The column of a table-top robot is closed at its top by this part, which also carries the column's loose outer shell, about 5 kg, so that the shell hangs clear of the base. Measured from the column's axis, the shell is 170 mm square with M5 threads in its end at (±78, ±78), and a fixed head plate at the same level has M5 threads at (0, ±64). The end of a turning 15 mm screw journal stands 1.5 mm above that level at (-20, 0). It is an outside surface in a laboratory, within reach of hands; 300 are made yearly.

Two jobs meet here: a lid that people see and touch, and a hanger for 5 kg of shell. One milled 6061 plate, 176 mm square and 14 mm thick, does both. It overlaps the shell by 3 mm all round, and its top edge has a 1 mm chamfer.

Four M5 screws pull the shell's corners up against it, and two more tie it to the head plate. Their heads are sunk 6 mm, below the top face, with 8 mm of metal under them.

Underneath, a pocket of 132 x 112 mm, 8 mm deep, clears the turning journal by 6.5 mm. It also takes out 132 x 112 x 8 mm, about 0.32 kg. The pocket stops short of all six screws, so none loses metal under its head. Its 10 mm corners suit a 20 mm or smaller cutter.

CAD program (FreeCAD, mm):

```python
"""Top cap."""

import FreeCAD as App
import Part
from FreeCAD import Vector

CLEAR = {2.5: 2.9, 3: 3.4, 4: 4.5, 5: 5.5, 6: 6.6}  # ISO 273, medium
SINK_D = {2.5: 5, 3: 6.5, 4: 8, 5: 9.5, 6: 11}
CORNER = 10  # upright corners of deep pockets


def both(*values):
    return [side * value for value in values for side in (1, -1)]


SHELL_PORT = 78
SHELL_PORTS = [(x, y) for x in both(SHELL_PORT) for y in both(SHELL_PORT)]
CAP_W, CAP_T, CAP_R, CAP_EDGE = 176, 14, 4, 1
CAP_POCKET, CAP_SINK = (132, 112, 8), 6
CAP_TIES = [(0, y) for y in both(64)]
CAP_BOLTS = [Vector(x, y, CAP_T) for x, y in SHELL_PORTS + CAP_TIES]


def rounded_box(width, depth, height, radius):
    """Box centred on the Z axis, standing on XY, with rounded upright edges."""
    box = Part.makeBox(width, depth, height, Vector(-width / 2, -depth / 2, 0))
    upright = [e for e in box.Edges if abs(e.CenterOfMass.z - height / 2) < 0.001]
    return box.makeFillet(radius, upright)


def drilled(shape, places, d, depth):
    holes = [Part.makeCylinder(d / 2, depth, p - Vector(0, 0, depth)) for p in places]
    return shape.cut(holes)


def counterbored(shape, places, size, depth, sink):
    shape = drilled(shape, places, CLEAR[size], depth)
    return drilled(shape, places, SINK_D[size], sink)


cap = rounded_box(CAP_W, CAP_W, CAP_T, CAP_R)
top_edges = [e for e in cap.Edges if abs(e.CenterOfMass.z - CAP_T) < 0.001]
cap = cap.makeChamfer(CAP_EDGE, top_edges)
cap = cap.cut(rounded_box(*CAP_POCKET, CORNER))
cap = counterbored(cap, CAP_BOLTS, 5, CAP_T, CAP_SINK)

result = cap
Part.show(result)
```
